- A drone's 5.3 kg battery needs a soft bed on its metal tray, so that it neither rattles nor chafes.
- Battery underside: 146 x 212 mm, centred 14 mm aft of the tray's centre. Its long edges are rounded to 4 mm, which leaves a flat 138 mm wide.
- Tray floor: thin sheet, 144 x 164 mm, with four windows of 52 mm square on a 62 mm pitch. It is held up from below along the outer 8 mm of its two long sides.
- Under the battery's rear, two screw heads stand 2.2 mm above the tray at x = ±53, y = 113.
- End stops rise 14.5 mm above the tray floor and must keep at least 8 mm of grip on the battery.
- Cables rise through notches in the tray, 58 mm wide, from y = ±66 outward.
- Hard landing: 500 N down.
- 100 a year.

The thickness is caught between two neighbours. It must hold the battery above 2.2 mm screw heads, yet leave 8 mm of the stops in use. At 4 mm the battery clears the heads by 1.8 mm, and the stops still hold it over 10.5 mm.

The pad is cut from foam sheet, 140 x 164 mm, so it lies within the tray's floor. A notch at each end, 58 mm wide and 16 mm deep, repeats the tray's and leaves the cables free.

The tray's middle can sag, so I count only the foam over its held sides: 2 x 6 x 164 = 1,970 mm², on which 500 N gives 0.25 MPa on average. The battery's rounded edges take little from this, as they rise only 0.13 mm by the pad's edge. The load acts 14 mm aft of the pad's middle, so the battery sinks more at the rear: over the screw heads, at y = 113, by 1 + 12 x 14 x 113 / 164² = 1.7 times the average. The foam grade must therefore give less than 1.8 / 1.7, or about 1 mm, at 0.25 MPa, which two sample strips of 6 x 164 mm, sharing 500 N set 14 mm aft of their middle, should prove.

The model, in CadQuery:

```python
"""Battery pad."""

import cadquery as cq

FRAME_WELL = (128, 164)
WINDOW_CORNER, PLATE_CORNER = 8, 5
TRAY_NOTCH_Y = 66
TRAY_STOP = (38, 18, 16)
PAD_SIZE = (140, FRAME_WELL[1], 4)

notches = (
    cq.Workplane("XY")
    .pushPoints([(0, -PAD_SIZE[1] / 2), (0, PAD_SIZE[1] / 2)])
    .rect(2 * TRAY_STOP[0] - TRAY_STOP[1], PAD_SIZE[1] - 2 * TRAY_NOTCH_Y)
    .extrude(PAD_SIZE[2])
    .edges("|Z")
    .fillet(PLATE_CORNER)
)

pad = (
    cq.Workplane("XY")
    .box(*PAD_SIZE, centered=(True, True, False))
    .edges("|Z")
    .fillet(WINDOW_CORNER)
    .cut(notches)
)

result = pad
```
